- Closes the upper rear of a cabinet behind its electronics and carries the exhaust connection. It comes off for service while the top panel stays on.
- Origin: middle of the ledge that it stands on; x right seen from inside, z up.
- Ledge: a rebate in the plate below, 6 high and 6.6 deep, open toward the cabinet, with a lip outside.
- Rear posts: flat faces from x 203 to 228 on both sides, flush with the rebate's open side. M6 screws at x ±215.5, z 580.3.
- Side panels 456 apart; top panel's underside at z 638.3. Both reach 16 mm behind the posts' faces.
- Exhaust socket: a neck 48 across and 6 long, under a 55 mm shoulder, at x -128, z 283.3. It is of polypropylene and must join airtight.
- Moist air at room temperature, slight suction. Make 60 a year.

The rebate already holds the lower edge, so the cover needs screws only near its top. It is a flat polypropylene sheet, 455 x 637.3 x 6 mm, routed in one piece. The material matches the socket's, so the two can be welded.

At 6 mm the sheet has 0.6 mm of play in the rebate. That play lets it out under the fixed top panel: with the two screws removed, the cover tips back. Its top must move 16 mm to pass the top panel, which is 16 / 637 or 1.4°. The play allows more than 5° over the 6 mm lap. Then it lifts off the ledge.

Gaps of 0.5 mm at each side and 1 mm at the top keep it from jamming.

The exhaust hole is 48.2 mm, 0.2 more than the neck, which centres the socket for welding while its shoulder rests on the sheet. The screw holes are countersunk, so the heads lie flush.

The model, in OpenSCAD:

```openscad
// Upper cover.

$fn = 96;
eps = 0.01;

SIDES = [-1, 1];
SCREW = 6;
CLEAR = 6.6;
SINK_RATIO = 2.24;
WELD_PLAY = 0.2;  // on the diameter of a pipe or ring that is welded into a cut hole
WIDTH = 480;
HEIGHT = 1950;
TILT = 10;
SIDE_T = 12;
COVER_T = 6;
INNER_X = WIDTH / 2 - SIDE_T;
TUBE = 25;
POST_X = INNER_X - TUBE / 2;
FRAME_TOP = HEIGHT - SIDE_T;
CHAMBER_PITCH = 562;
PLATE = [455, 12, 305];
PLATE_Z = 430;
PLATE_PITCH = CHAMBER_PITCH / cos(TILT);
COVER_LAP = 6;
EXHAUST_X = -128;
EXHAUST_Z = 1583;
EXHAUST_NECK = 48;
COVER_SCREW_Z = 1880;

foot = PLATE_Z + PLATE_PITCH + PLATE[2] - COVER_LAP;

// A through hole that goes in against the z axis.
module drill(d, depth) {
    translate([0, 0, -depth - eps])
        cylinder(d = d, h = depth + 2 * eps);
}

// For ISO 10642 heads.
module countersink(size, depth) {
    r = CLEAR / 2;
    sink_r = SINK_RATIO * size / 2;
    drill(CLEAR, depth);
    translate([0, 0, r - sink_r])
        cylinder(r1 = r, r2 = sink_r + eps, h = sink_r - r + eps);
}

difference() {
    translate([-PLATE[0] / 2, 0, 0])
        cube([PLATE[0], COVER_T, FRAME_TOP - 1 - foot]);

    translate([EXHAUST_X, COVER_T, EXHAUST_Z - foot])
        rotate([-90, 0, 0])
            drill(EXHAUST_NECK + WELD_PLAY, COVER_T);

    for (s = SIDES)
        translate([s * POST_X, COVER_T, COVER_SCREW_Z - foot])
            rotate([-90, 0, 0])
                countersink(SCREW, COVER_T);
}
```
